- Covers two motors and the controls at the rear of an outdoor electric vehicle. It must slide off rearward with no cable to unplug.
- Datum: deck top, centreline, deck's rear edge; x forward, in mm.
- A bulkhead closes the front at x = 566. It is 668 wide, and its top flange, at z = 193, has M6 threads at x = 550, y = ±205.
- Fender threads: M6 at x = 71, y = ±270.
- Upright cable plugs, 26 across, stand at x = 517, y = ±310, through the top.
- Through the rear wall, near x = 87: a 40 mm stop button and a charging socket at y = ±86, z = 70; two 25 mm brake knobs at y = ±197, z = 150.
- A 114 mm fan inlet behind that wall, at z = 115, draws in 120 m³/h; the air must get out again.
- A handle on the left wall: M6 at x = 137 and 457, z = 122.
- A rail on the top: M6 screws from above at x = 122 and 180, y = ±274.
- Rain and spray. 40 a year.

Everything that pokes through the cover has to pass as it slides back, and that shapes the openings. The two cable plugs get slots 32 mm wide, open to the front edge. Button and socket have ports of 44 mm, the brake knobs 28 mm.

I fold it from one 2 mm sheet of 5052-H32, with both sides and the rear turned down from the top: 480 long without its foot, 676 wide and 195 high. A moulded cover would need a tool for 40 pieces a year. A 26 mm foot at the rear takes two screws, and two more hold the top to the bulkhead.

Air enters by 26 slots of 5 × 52 mm in front of the fan. Some 57 cm² of them lies over the fan's round inlet, so 120 m³/h flows at about 6 m/s. It leaves by 22 slots near each side, after passing the motors. Slots of 5 mm keep fingers from the blades. They don't keep water out: nothing shields any of the 70, so rain and spray come in with the air and reach the controls. Shields over them wouldn't be enough, as spray also comes in by the brake knobs' ports. So everything electrical behind the hood has to be sealed to IPX4 or better. The fan (IP55), the motor controller (IP65) and the cable plugs (IP67) are, and the fuses have sealed holders. I've asked the designer of the electrics for IPX4 on the rest: the motors and their brakes, the contactor, the stop button, the charging socket, and the interface board, which is to be potted and have sealed plugs.

The model, in build123d:

```python
"""Hood. It slides off rearward with the seat in place, and carries no wiring.

x = 0 lies 642 ahead of the deck's rear edge; z = 0 is the ground, 330 under the deck's top.
"""

import math
from build123d import *

LEFT, RIGHT = 1, -1
HANDS = {LEFT: "left", RIGHT: "right"}
CLEAR = {3: 3.4, 4: 4.5, 5: 5.5, 6: 6.6, 8: 9, 10: 11}  # clearance holes, ISO 273
CLINCH = {5: (6.4, 8.7, 2), 6: (8.7, 11, 4), 8: (10.5, 12.7, 5.5)}  # self-clinching nuts: hole, body, height
DECK_Z = 330
SKIN_T = 2
SKIN_R = 2
AXLE_Z = 168
DRIVE_X = -555
CHAIN_PITCH = 12.7
CHAIN_LINKS = 56
PINION_TEETH = 16
WHEEL_TEETH = 20
MOTOR_Z = 398
MOTOR_Y = 197
MOTOR_L = 190
GEARBOX = 110
LEVER_Z = 452
LEVER_L = 30
LEVER_SWING = 36
LEVER_BACK = 10
KNOB_PORT = 28
HOOD_REAR, HOOD_FRONT, HOOD_Y, HOOD_TOP, HOOD_FOOT = -556, -76, 338, 525, 26
HOOD_FOOT_SCREW = (HOOD_REAR - 15, 270)
HOOD_TOP_SCREW = (HOOD_FRONT - 16, 205)
ARM_PLUG_AT = (-125, 310)
ARM_PLUG_SLOT = 32
FAN_Z = 445
VENT, VENT_PITCH, VENT_BANKS = (5, 52), (8, 56), ((0, 13), (277, 11), (-277, 11))  # y and slots a row: the fan's inlet and two outlets
RAIL_Y = 252
RAIL_SCREWS = [(x, RAIL_Y + 22) for x in (-520, -462)]
HANDLE_X = (-505, -185)
HANDLE_Z = 452
STOP_AT, SOCKET_AT, PANEL_PORT = (86, 400), (-86, 400), 44  # they reach through the rear wall


def side(y):
    """The plane at y; it is drawn in x and z, and extrudes toward -y."""
    return Plane.XZ.offset(-y)


def front(x):
    return Plane.YZ.offset(x)


def level(z):
    return Plane.XY.offset(z)


def polar(r, degrees, centre=(0, 0)):
    return centre[0] + r * math.cos(math.radians(degrees)), centre[1] + r * math.sin(math.radians(degrees))


def outline(*corners, bevel=False):
    """A face through corners (u, v), or (u, v, size) where the corner is rounded or bevelled."""
    spots, ends = [Vector(c[0], c[1]) for c in corners], []
    for k, corner in enumerate(corners):
        here, size = spots[k], corner[2] if len(corner) > 2 else 0
        back, on = (spots[k - 1] - here).normalized(), (spots[(k + 1) % len(spots)] - here).normalized()
        half = math.radians(back.get_angle(on)) / 2
        reach = size if bevel or not size else size / math.tan(half)
        ends.append((here + back * reach, here + (back + on).normalized() * (size / math.sin(half) - size) if size else None, here + on * reach))
    edges = []
    for (start, middle, end), (following, _, _) in zip(ends, ends[1:] + ends[:1]):
        if middle is not None:
            edges.append(Edge.make_line(start, end) if bevel else Edge.make_three_point_arc(start, middle, end))
        if (following - end).length > 1e-6:
            edges.append(Edge.make_line(end, following))
    face = Face(Wire(edges))
    return face if face.normal_at().Z > 0 else -face


def folded(points, t, r):
    """The section of a folded sheet: points run along one face, the metal lies to their left, r is the inside radius."""
    spots = [Vector(p) for p in points]
    ways = [(b - a).normalized() for a, b in zip(spots, spots[1:])]
    near, far = [], []
    for spot, before, after in zip(spots, ways[:1] + ways, ways + ways[-1:]):
        turn, mean = before.cross(after).Z, before + after
        other = spot + Vector(-mean.Y, mean.X) * (t / (1 + before.dot(after)))
        radii = (0, 0) if abs(turn) < 1e-9 else (r + t, r) if turn > 0 else (r, r + t)
        near.append((spot.X, spot.Y, radii[0]))
        far.append((other.X, other.Y, radii[1]))
    return outline(*near, *far[::-1])


def pierce(plane, d, *points, reach=8):
    """Round holes through the wall of the open piece that lies on the plane."""
    with Locations(*[plane.location * Pos(*p) for p in points]):
        Cylinder(d / 2, 2 * reach, mode=Mode.SUBTRACT)


def block(xs, ys, zs, mode=Mode.ADD):
    """A block between two values on each axis."""
    with Locations(tuple(sum(pair) / 2 for pair in (xs, ys, zs))):
        Box(*(abs(b - a) for a, b in (xs, ys, zs)), mode=mode)


def mirrored(points):
    return [(p[0], hand * p[1], *p[2:]) for hand in HANDS for p in points]


def wraps(wheels):
    """For wheels (x, z, r) in anticlockwise order: the angles at which a band meets and leaves each, and the straight that follows."""
    pairs = list(zip(wheels, wheels[1:] + wheels[:1]))
    leave = [math.atan2(b[1] - a[1], b[0] - a[0]) - math.acos((a[2] - b[2]) / math.dist(a[:2], b[:2])) for a, b in pairs]
    straights = [math.sqrt(math.dist(a[:2], b[:2]) ** 2 - (a[2] - b[2]) ** 2) for a, b in pairs]
    return [(leave[k - 1], leave[k - 1] + (leave[k] - leave[k - 1]) % math.tau, straights[k]) for k in range(len(wheels))]


def band_length(wheels):
    return sum(wheel[2] * (leave - meet) + straight for wheel, (meet, leave, straight) in zip(wheels, wraps(wheels)))


def taut(wheels_at, length, slack_x, tight_x):
    """The x of the adjustable wheel at which a band of this length is taut."""
    for _ in range(40):
        middle = (slack_x + tight_x) / 2
        slack_x, tight_x = (middle, tight_x) if band_length(wheels_at(middle)) < length else (slack_x, middle)
    return middle


def chain_wheels(motor_x):
    return [(DRIVE_X, AXLE_Z, CHAIN_PITCH * WHEEL_TEETH / math.tau), (motor_x, MOTOR_Z, CHAIN_PITCH * PINION_TEETH / math.tau)]


MOTOR_X = taut(chain_wheels, CHAIN_PITCH * CHAIN_LINKS, DRIVE_X, 0)
CORNER = SKIN_R + 2 * SKIN_T  # relief where two folds of the 2 mm skin meet
SEAM = 0.5  # gap at a box's upright corners
MOTOR_START = MOTOR_X + GEARBOX / 2 + 16
LEVER_X = MOTOR_START + MOTOR_L + LEVER_BACK
CLEVIS_X, ROD_Z = polar(LEVER_L, 90 - LEVER_SWING / 2, (LEVER_X, LEVER_Z))

with BuildPart() as hood:
    with BuildSketch(front(HOOD_REAR + CORNER)):
        add(folded([(HOOD_Y, DECK_Z), (HOOD_Y, HOOD_TOP), (-HOOD_Y, HOOD_TOP), (-HOOD_Y, DECK_Z)], SKIN_T, SKIN_R))
    extrude(amount=HOOD_FRONT - HOOD_REAR - CORNER)
    with BuildSketch(side(0)):
        add(folded([(HOOD_FRONT, HOOD_TOP), (HOOD_REAR, HOOD_TOP), (HOOD_REAR, DECK_Z + SKIN_T), (HOOD_REAR - HOOD_FOOT, DECK_Z + SKIN_T)], SKIN_T, SKIN_R))
    extrude(amount=HOOD_Y - CORNER, both=True)
    for hand in HANDS:
        block((HOOD_REAR, HOOD_FRONT), (hand * HOOD_Y, hand * (HOOD_Y - SKIN_T)), (DECK_Z, HOOD_TOP - CORNER))
    block((HOOD_REAR, HOOD_REAR + SKIN_T), (SKIN_T + SEAM - HOOD_Y, HOOD_Y - SKIN_T - SEAM), (DECK_Z + CORNER, HOOD_TOP - CORNER))
    pierce(level(DECK_Z), CLEAR[6], *mirrored([HOOD_FOOT_SCREW]))
    pierce(level(HOOD_TOP), CLEAR[6], *mirrored([HOOD_TOP_SCREW]))
    pierce(level(HOOD_TOP), CLINCH[6][0], *mirrored(RAIL_SCREWS))
    with BuildSketch(level(HOOD_TOP)):
        with Locations(*mirrored([(HOOD_FRONT, ARM_PLUG_AT[1])])):
            SlotCenterToCenter(2 * (HOOD_FRONT - ARM_PLUG_AT[0]), ARM_PLUG_SLOT)
    extrude(amount=-SKIN_T, mode=Mode.SUBTRACT)
    with BuildSketch(front(HOOD_REAR)):
        for y, count in VENT_BANKS:
            with Locations((y, FAN_Z)), GridLocations(*VENT_PITCH, count, 2):
                SlotOverall(VENT[1], VENT[0], rotation=90)
    extrude(amount=SKIN_T, mode=Mode.SUBTRACT)
    pierce(side(HOOD_Y), CLEAR[6], *[(x, HANDLE_Z) for x in HANDLE_X])
    pierce(front(HOOD_REAR), PANEL_PORT, STOP_AT, SOCKET_AT)
    pierce(front(HOOD_REAR), KNOB_PORT, *[(hand * MOTOR_Y, ROD_Z) for hand in HANDS])

result = hood.part
```
